A toy robot's eyes are patterns of glowing orange dots in a glossy black visor. This part takes the light from the lamps to the visor's face.
- Datum: the visor's foremost point. Its face curves at 55 mm radius in plan and 68 mm in profile.
- Visor: black polycarbonate skin, 1.6 mm thick.
- Eye centres: 15.3 mm to each side, 10.2 mm up.
- Each eye: 27 dots of about 2 mm at 2.6 mm pitch, in rows of 5, 7, 5, 5 and 5. The third and fourth rows leave a dark pupil toward the outside.
- Lamps: four LEDs behind each eye, on a board 14.1 mm behind the datum.
- The face must be smooth and closed, with no loose dots and no light between them.
- Indoors, handled by children. 100,000 robots a year, one each.

Fifty-four separate dots would be fifty-four small parts to lose, so they all grow from one plate. It is 51.4 × 15.6 mm and 1.3 mm thick, curved to lie against the back of the visor's skin. Each dot is a light pipe that crosses the skin and ends flush with the face.

The pipes are 1.9 to 2.0 mm across at the face and widen backwards by 0.6° a side. That lets the plate leave its mould, and means a dot cannot be pushed out forwards. About 0.6 mm of black stays between neighbours.

The plate is injection moulded in translucent orange polycarbonate, which spreads the light of four LEDs over 27 dots. The black visor is then moulded over it. As both are polycarbonate they bond, and the face closes without glue or gaps.

The part in build123d (millimetres):

```python
"""Eye diffuser."""

import math
from functools import cache
from build123d import *

DRAFT = 1.0
BOSS_DRAFT = 0.6
VISOR_Y, VISOR_Z, VISOR_R, VISOR_SIDE_R, VISOR_WALL = -47.3, 219, 68, 55, 1.6  # its foremost point, and its radii in profile and in plan
EYE_X = 15.3
EYE_Z = 229.2
DOT_PITCH = 2.6
DOT_D = 2
EYE = [".#####.", "#######", "####..#", "####..#", ".#####."]  # from the nose outward
Y = Vector(0, 1, 0)
Z = Vector(0, 0, 1)


def slope(degrees):
    return math.tan(math.radians(degrees))


def post(at, way, d, length, draft=0.0):
    """A round post or pin from a point; with draft it grows along its way."""
    place, far = Plane(origin=at, x_dir=Plane((0, 0, 0), z_dir=way).x_dir.rotate(Axis((0, 0, 0), way), 37), z_dir=way), d / 2 + length * slope(draft)
    return Solid.make_cone(d / 2, far, length, place) if draft else Solid.make_cylinder(d / 2, length, place)


def prism(points, way, length, draft=0.0):
    """A polygon drawn out along way; with draft it shrinks."""
    face = Face(Wire.make_polygon(points))
    if not draft:
        return Solid.extrude(face, way * length)
    points, moved, turn = [Vector(p) for p in points], [], 1 if face.normal_at().dot(way) > 0 else -1
    for a, b, c in zip(points[-1:] + points, points, points[1:] + points[:1]):
        m, n = (way.cross((q - p).normalized()) * turn for p, q in ((a, b), (b, c)))
        moved.append(b + way * length + (m + n) * (length * slope(draft) / (1 + m.dot(n))))
    walls = [Face(Wire.make_polygon([points[k - 1], points[k], moved[k], moved[k - 1]])) for k in range(len(points))]
    return Solid(Shell([face, *walls, Face(Wire.make_polygon(moved))])).fix()


def pocket(centre, wide, high, way, depth, draft=DRAFT):
    """A rectangular block from centre along +y or -y, narrowing by draft."""
    x, y, z = centre
    return prism([(x + a * wide / 2, y, z + b * high / 2) for a, b in ((-1, -1), (1, -1), (1, 1), (-1, 1))], way, depth, draft)


def visor_dome(wall):
    r, axis_y = VISOR_R - wall, VISOR_Y + VISOR_SIDE_R
    low, tip, high = ((0, VISOR_Y + VISOR_R - r * math.cos(a), VISOR_Z + r * math.sin(a)) for a in (-0.4, 0, 0.8))
    outline = Wire([Edge.make_three_point_arc(low, tip, high), *Wire.make_polygon([high, (0, axis_y, high[2]), (0, axis_y, low[2]), low], close=False).edges()])
    upright = Axis((0, axis_y, 0), Z)
    return Solid.revolve(Face(outline).rotate(upright, -70), 140, upright)


DOTS = [(s * (EYE_X + (i - 3) * DOT_PITCH), EYE_Z + (2 - j) * DOT_PITCH) for s in (1, -1) for j, row in enumerate(EYE) for i, dot in enumerate(row) if dot == "#"]


def eye_dots(more=0.0):
    return [post((x, VISOR_Y, z), Y, DOT_D - 0.1 + more, 11, BOSS_DRAFT) for x, z in DOTS]


@cache
def make_eye_diffuser():
    """A curved plate whose 54 tapered light pipes end flush in the visor's face."""
    with BuildPart() as diffuser:
        add(pocket((0, -52, EYE_Z), 2 * EYE_X + 8 * DOT_PITCH, 6 * DOT_PITCH, Y, 20, 0))
        add(visor_dome(VISOR_WALL), mode=Mode.INTERSECT)
        add(eye_dots())
        add(visor_dome(0), mode=Mode.INTERSECT)
        add(visor_dome(VISOR_WALL + 1.3), mode=Mode.SUBTRACT)
    return diffuser.part


result = make_eye_diffuser()
```
